Two rollers meet the pallet on a stopper's lever, one on each side. They roll down the pallet's face as the stopper drops, with the pallet still leaning on them at about 200 N. A skewed pallet can hit a single roller with 800 N.

Each turns on a fixed steel pin of 5.95 mm. Measured from the lever's middle, the lever's side is at 9 mm. An M6 washer, 12 mm across and 1.6 thick, sits with its inner face at 17.15 mm, held by a clip. The roller should reach 10 mm from the pin's axis, to match the pallet height, and stay within 20 mm of the lever's middle.

There is no lubrication on the line, and coolant and dust get in. We need 6,000 a year.

With no lubrication the roller must be its own bearing. Acetal runs dry on steel, does not rust and is kind to the pallet's face. It is turned from black rod, with tread and bore in one chucking so that they run true.

The tread is 20 mm across and 8 wide, with 0.5 mm chamfers. The 6.1 mm bore runs 7.8 mm along the pin, so 800 N on one roller makes 800 / (6 × 7.8) = 17 MPa, and a waiting pallet far less.

On the lever's side an 11 mm hub stands 0.8 mm proud. Only this small ring can rub on the lever, and the tread keeps clear of it. The outer face has a recess, 12.5 mm across and 1 deep, which takes in part of the washer. The roller, 8.8 mm wide with its hub, thus fits the 8.15 mm between lever and washer. About 0.35 mm of end play remains.

The model, in FreeCAD:

```python
"""Roller, about the pin's axis. z = 0 is the tread's face on the lever's side, 10 mm from the lever's middle, and z points away from the lever."""

import FreeCAD as App
import Part
from FreeCAD import Vector

LEAD = 0.5
ROLLER_BORE = 6.1
ROLLER_D = 20
ROLLER_W = 8
ROLLER_HUB = (11, 0.8)
ROLLER_RECESS = (12.5, 1)


def half_section(points):
    """(radius, z) points as a face to revolve about z."""
    corners = [Vector(r, 0, z) for r, z in points]
    return Part.Face(Part.makePolygon(corners + corners[:1]))


ROLLER_OUT = [(ROLLER_HUB[0] / 2, -ROLLER_HUB[1]), (ROLLER_HUB[0] / 2, 0), (ROLLER_D / 2 - LEAD, 0), (ROLLER_D / 2, LEAD), (ROLLER_D / 2, ROLLER_W - LEAD), (ROLLER_D / 2 - LEAD, ROLLER_W)]
ROLLER_IN = [(ROLLER_RECESS[0] / 2, ROLLER_W), (ROLLER_RECESS[0] / 2, ROLLER_W - ROLLER_RECESS[1]), (ROLLER_BORE / 2, ROLLER_W - ROLLER_RECESS[1]), (ROLLER_BORE / 2, -ROLLER_HUB[1])]

result = half_section(ROLLER_OUT + ROLLER_IN).revolve(Vector(0, 0, 0), Vector(0, 0, 1), 360)
Part.show(result)
```
